This is the long side of a plug-in switch box, 600 x 280 mm outside, against which a keyed lock pulls the door shut. Measured from the back plate's front face and this wall's outer face, the door's 2 mm rim comes down flush with the outer face at 218 mm, the underside of its skin lies at 238 mm, and the lock's 16 mm wide cam swings in at mid-length to bear upward at 216.5 mm, its tip 4 mm from the outer face; the two end walls, 1.5 mm thick, butt against the inner face and carry door ledges 22 mm wide that end in upright lips. The shut door has no gasket and must keep out a 1 mm wire indoors, the whole box must stay under 20 kg, and 3,000 walls are needed a year.

The wall has to seat the door, give the cam a hold and stop a 1 mm wire, all at low weight. It is 1.5 mm DC01 sheet, laser-cut, bent twice with the lip first, then powder coated with the welded case. Sheet of 2 mm would add 600 x 255 x 0.5 mm x 7.85 g/cm³ = 0.6 kg.

The top turns inward as a ledge at 218 mm. The 2 mm rim stands over the ledge's outer bend, of 3 mm radius, and its inner edge rests there, 3 - √(3² - 1²) = 0.17 mm lower. The cam grips the ledge's underside, where 17.5 mm is flat between the two bends. The ledge then turns up as a lip ending at 237.5 mm. That is 0.5 mm under the door's skin as drawn, and 0.3 mm once the rim rests on the bend, so a 1 mm wire that gets past the rim cannot pass over the lip.

The ledge is mitred at 45° to meet those of the end walls. The lip stops 22 mm short of each end, so the end walls' lips butt against its inner face and the corners can be welded.

CAD program (CadQuery, mm):

```python
"""Lock wall."""

import cadquery as cq

LENGTH = 600
WALL_H = 218
SHEET = 1.5
LEDGE = 22
LIP = 19.5
FOLD = 2 * SHEET  # outside radius of a bend

half = LENGTH / 2

# Section of the folded sheet: wall, ledge and lip
wall = (
    cq.Workplane("YZ")
    .moveTo(0, 0)
    .lineTo(0, WALL_H - FOLD)
    .tangentArcPoint((FOLD, WALL_H), relative=False)
    .lineTo(LEDGE - SHEET, WALL_H)
    .tangentArcPoint((LEDGE, WALL_H + SHEET), relative=False)
    .lineTo(LEDGE, WALL_H + LIP)
    .lineTo(LEDGE + SHEET, WALL_H + LIP)
    .lineTo(LEDGE + SHEET, WALL_H + SHEET)
    .tangentArcPoint((LEDGE - SHEET, WALL_H - SHEET), relative=False)
    .lineTo(FOLD, WALL_H - SHEET)
    .tangentArcPoint((SHEET, WALL_H - FOLD), relative=False)
    .lineTo(SHEET, 0)
    .close()
    .extrude(half, both=True)
)

# Mitred ends of the ledge and lip
corner = (
    cq.Workplane("XY", origin=(0, 0, WALL_H - FOLD))
    .polyline([
        (half, FOLD),
        (half, 2 * LEDGE),
        (half - LEDGE, 2 * LEDGE),
        (half - LEDGE, LEDGE - SHEET),
        (half - LEDGE + SHEET, LEDGE - SHEET),
        (half - FOLD, FOLD),
    ])
    .close()
    .extrude(2 * LIP)
)

result = wall.cut(corner).cut(corner.mirror("YZ"))
```
